Please design the tail boom of a 6 kg tricopter; we make 30 aircraft a year with one boom each. It holds a small reversible rotor behind the body, and three 2.2 mm motor leads run inside it.

Distances are from the boom's front end, in mm. It is pushed against a stop there. Saddles and caps with an 18 mm bore hold it at 6 and 66, and a sensor rail is clamped to it the same way at 283 and 373. Each cap has a 3 mm steel peg on its crown, above the boom at the first two places and below it at the others.

The tail block has an 18.05 mm bore and a stop at 608. A rib 2.8 wide and 4 long stands at the top of that stop, and an M3 bolt crosses the boom horizontally at 572.5. The rotor's axis is at 588, and it pushes up to 10 N up or down. Flights are in dry weather.

Stiffness for little mass settles this one. A tube 18 mm across with a 0.8 mm wall in 7075-T6 weighs 74 g at 608 mm. With 10 N at the rotor, 522 mm beyond the second saddle, it bends 4.6 mm, 0.5 mm of it from the tube's give between the two saddles, which we accept. The 16.4 mm bore passes the leads and leaves room for the pegs.

The worst section is at that second saddle, where the peg hole cuts the top and bottom of the tube. There 5.2 N m acts on about 137 mm³, or 38 MPa before the hole's local rise, far below what 7075 bears.

It is drawn tube, sawn to length. The peg holes are 3.1 mm and go through both walls, so one drilling suits caps above and below. A notch 3 mm wide and 5 mm long in the top of the rear end takes the block's rib. The cross hole is drilled in a jig that locates on this notch, so it lines up with the block. Anodising finishes it.

CAD program (CadQuery, mm):

```python
"""Boom. Its axis is z: the rear end is at z = 0, the front end at z = 608, and -x is its top.
TAIL_X, CLAMP_X and SADDLE_X are places along the aircraft, where the boom's front end is at -127."""

import cadquery as cq

TAIL_X = -715
M3_CLOSE = 3.1
TUBE_WALL = 0.8
RIB_NOTCH = (3, 5)
BOOM_D, BOOM_FRONT, BOOM_END = 18, -127, -735
CLAMP_X = (-133, -193)
PEG_HOLE = 3.1
TAIL_BOLT_X = 15.5
SADDLE_X = (-410, -500)

BOOM_L = BOOM_FRONT - BOOM_END
PEG_Z, CROSS_BOLT_Z = [x - BOOM_END for x in CLAMP_X + SADDLE_X], TAIL_X + TAIL_BOLT_X - BOOM_END

# A length of tube, with a notch on -x in the rear end, and holes across.
tube = cq.Workplane("XY").circle(BOOM_D / 2).circle(BOOM_D / 2 - TUBE_WALL).extrude(BOOM_L)
notch = cq.Workplane("YZ").slot2D(2 * RIB_NOTCH[1], RIB_NOTCH[0], 90).extrude(-BOOM_D)
peg_holes = (
    cq.Workplane("YZ")
    .pushPoints([(0, z) for z in PEG_Z])
    .circle(PEG_HOLE / 2)
    .extrude(BOOM_D, both=True)
)
cross_bolt = (  # for the tail block's cross bolt
    cq.Workplane("XZ")
    .center(0, CROSS_BOLT_Z)
    .circle(M3_CLOSE / 2)
    .extrude(BOOM_D, both=True)
)

result = tube.cut(notch).cut(peg_holes).cut(cross_bolt)
```
